Cross walls for the chassis of a small indoor vehicle, four per vehicle, 200 a year. I'd like one drawing for all four. Heights are from the floor plate's top, y from the centreline.

Each wall stands on the floor between two side sills, whose inner faces are at y = ±269, and ends under the deck at 166. The sills' top flanges turn inward to y = ±247, with their undersides at 163.

Openings needed in one wall or another:
- cable grommets for 40 mm holes at y = ±225, height 126, and y = ±62, height 64
- M4 screws at y = ±72, height 144, and y = ±255, height 19
- M5 screws at height 80, 14 mm either side of y = 0 and ±205, into DIN 929 weld nuts on the wall

The two walls beside the drive wheels each take up to 650 N upward from each of two wheel carriers at y = ±184.

A flat laser-cut blank in 3 mm S235 does this without a single bend, because floor and sills hold it on three sides. It is welded in and coated with the chassis.

The blank is 538 x 166 mm, which fills the space between the sills. Its top corners are notched to y = 246 and down to 158. That leaves 1 mm beside the sill's flange and 5 mm under it, enough for the bend's inner radius.

All fourteen holes go in every blank. A laser cuts the unused ones in seconds, and four identical walls can't be mixed up at the welding table. Screw holes have half a millimetre over the usual clearance, since the welded frame won't be exact. For the six M5 holes that isn't enough: it would make them 6 mm, and the weld nut's centring collar is 7 mm, so the nut would stand off the wall. They are 7 mm.

Strength isn't the issue: 1,300 N over a section cut by a 40 mm hole, 126 x 3 mm, is 3.4 MPa in shear.

The model, in build123d:

```python
"""Bulkhead."""

from build123d import *

CLEAR = {2.5: 2.9, 3: 3.4, 4: 4.5, 5: 5.5, 6: 6.6, 8: 9, 10: 11}
BASE_L = 1220
DECK_Z = 280
DECK_T = 8
SKIRT_T = 3
UNDER_DECK = DECK_Z - DECK_T
STEEL_T, FLOOR_T, FLOOR_Z = 3, 10, 96  # the floors are the ballast that keeps the castors down against the wheel springs
FLOOR_TOP = FLOOR_Z + FLOOR_T
SILL_Y = 272
SILL_FLANGE = 25
BAY_Y = SILL_Y - STEEL_T
TIE_POST, SKIRT_POSTS = (12, 105), ((72, 250), (255, 125))  # y, z on each side
BULKHEADS_X = (SKIRT_T + TIE_POST[1] + (STEEL_T - BASE_L) / 2, -170, 170, 570)
CABLE_HOLES, CABLE_HOLE_D = ((225, 232), (62, 170)), 40  # y, z on each side
SCANNER = (80, 80, 60)
BRACKET, BRACKET_Z = (112, 72, 40), UNDER_DECK - 1 - SCANNER[2]
DECK_SCANNERS = [(BULKHEADS_X[k] - (STEEL_T + BRACKET[0]) / 2, y) for k, y in ((3, -205), (3, 205), (2, 0))]
BRACKET_SCREWS, BRACKET_SCREW_Z = (-14, 14), BRACKET_Z - 25
WELD_NUT_HOLE = 7  # takes the centring collar of a DIN 929 M5 nut
HANGING = (Align.CENTER, Align.CENTER, Align.MAX)


def outline(corners, plane=Plane.XY):
    """A sketch through corners (u, v), or (u, v, radius) where the corner is round."""
    area = sum(a[0] * b[1] - a[1] * b[0] for a, b in zip(corners, [*corners[1:], corners[0]]))
    with BuildSketch(plane) as sketch:
        Polygon(*[c[:2] for c in (corners if area > 0 else corners[::-1])], align=None)
        for u, v, radius in (c for c in corners if len(c) == 3):
            fillet(sketch.vertices().sort_by_distance((u, v, 0))[0], radius)
    return sketch.sketch


def facing(point, way):
    """A place whose z points out of a face."""
    return Plane(origin=point, x_dir=(0, 1, 0) if way[0] else (1, 0, 0), z_dir=way).location


def holes(places, d, depth, above=0):
    with Locations(*[p * Pos(0, 0, above) for p in places]):
        Cylinder(d / 2, depth + above, align=HANGING, mode=Mode.SUBTRACT)


def bracket_screws(x, y, foot=0):
    return [facing((x, y + aside, BRACKET_SCREW_Z - foot), (-1, 0, 0)) for aside in BRACKET_SCREWS]


def skirt_posts(x, foot=0):
    return [facing((x, side * y, z - foot), (-1, 0, 0)) for y, z in SKIRT_POSTS for side in (-1, 1)]


high, clear = UNDER_DECK - FLOOR_TOP, SILL_Y - SILL_FLANGE - 1
side = [(BAY_Y, 0), (BAY_Y, high - 8), (clear, high - 8, 2), (clear, high)]
with BuildPart() as bulkhead:
    extrude(outline(side + [(-c[0], *c[1:]) for c in side[::-1]], Plane.YZ), STEEL_T / 2, both=True)
    holes([facing((STEEL_T, s * y, z - FLOOR_TOP), (1, 0, 0)) for y, z in CABLE_HOLES for s in (-1, 1)], CABLE_HOLE_D, 2 * STEEL_T)
    holes(skirt_posts(-STEEL_T, FLOOR_TOP), CLEAR[4] + 0.5, 2 * STEEL_T)
    holes([p for _, y in DECK_SCANNERS for p in bracket_screws(-STEEL_T, y, FLOOR_TOP)], WELD_NUT_HOLE, 2 * STEEL_T)

result = bulkhead.part
```
